Measured upward from the lower face of the lower bearing, this rotor shaft runs in two 15 × 28 × 7 mm ball bearings at 0 to 7 and 21 to 28 mm, with a loose spacer between their inner rings. The motor's aluminium bell sits directly on the upper ring from 28 to 37.5 mm, and the propeller hub, screwed to the bell, needs centring in its 22 mm bore just above it. The rotor pulls upward with 160 N at 4,200 rpm, its torque passes from bell to hub, and the shaft works in rain and dust; 160 a year.

The torque goes from bell to hub without touching the shaft, so the shaft has only to centre the parts and hold them down.

It is turned from heat-treated 42CrMo4, 15 mm in diameter, with a head 3 mm high. The head does two jobs: it traps the bell, and its rim, 0.04 mm under 22 mm, centres the hub. An M6 thread in the lower end takes a screw and a large washer. The shaft stops 0.5 mm short of the bearing's face, so the washer clamps ring, spacer, ring and bell against the head and never bottoms on the shaft.

Thrust then pulls the shaft in tension. At the hollow section, 15 mm outside and 10 mm inside, 160 N adds 1.6 MPa to the screw's clamping. That 10 mm hole, 20 mm deep, saves 12 g and stops 3 mm above the thread's drill hole.

The journal is ground to k5 so that the inner rings cannot creep. Blackening gives the steel light protection.

The model, in build123d:

```python
"""Motor shaft. Its head is the pilot of the blade hub."""

from build123d import *

PITCH = {3: 0.5, 4: 0.7, 5: 0.8, 6: 1, 8: 1, 10: 1, 12: 1}  # ISO threads; M8 to M12 have the fine pitch
LEAD = 0.5
BELL_Z = (29.5, 37.5)
SHAFT_D = 15
SHAFT_HEAD = (22, 3)
SHAFT_END = 0.5
SHAFT_THREAD = 14
SHAFT_HOLLOW = (10, 20)
HIGH = (Align.CENTER, Align.CENTER, Align.MAX)
Z = Vector(0, 0, 1)


def facing(point, way):
    """A place at point whose z points along way."""
    return Plane(origin=point, z_dir=way).location


def outline(points, plane=Plane.XZ, corner=0):
    """A closed sketch through points."""
    with BuildSketch(plane) as sketch:
        with BuildLine():
            Polyline(*points, close=True)
        make_face()
        if corner:
            fillet(sketch.vertices(), corner)
    return sketch.sketch


def drill(places, d, depth):
    """Holes from each place, down its z."""
    with Locations(*places):
        Cylinder(d / 2, depth, align=HIGH, mode=Mode.SUBTRACT)


def tap(places, d, depth):
    """Blind threads, drilled three pitches deeper."""
    drill(places, d, depth)
    drill(places, d - PITCH[d], depth + 3 * PITCH[d])


SHAFT_OUTSIDE = [(SHAFT_D / 2 - LEAD, SHAFT_END), (SHAFT_D / 2, SHAFT_END + LEAD), (SHAFT_D / 2, BELL_Z[1]), (SHAFT_HEAD[0] / 2 - 0.02, BELL_Z[1]),
                 (SHAFT_HEAD[0] / 2 - 0.02, BELL_Z[1] + SHAFT_HEAD[1])]

with BuildPart() as shaft:
    revolve(outline([(0, SHAFT_END), *SHAFT_OUTSIDE, (0, SHAFT_OUTSIDE[-1][1])]), Axis.Z)
    tap([facing((0, 0, SHAFT_END), -Z)], 6, SHAFT_THREAD)
    drill([(0, 0, SHAFT_OUTSIDE[-1][1])], *SHAFT_HOLLOW)

result = shaft.part
```
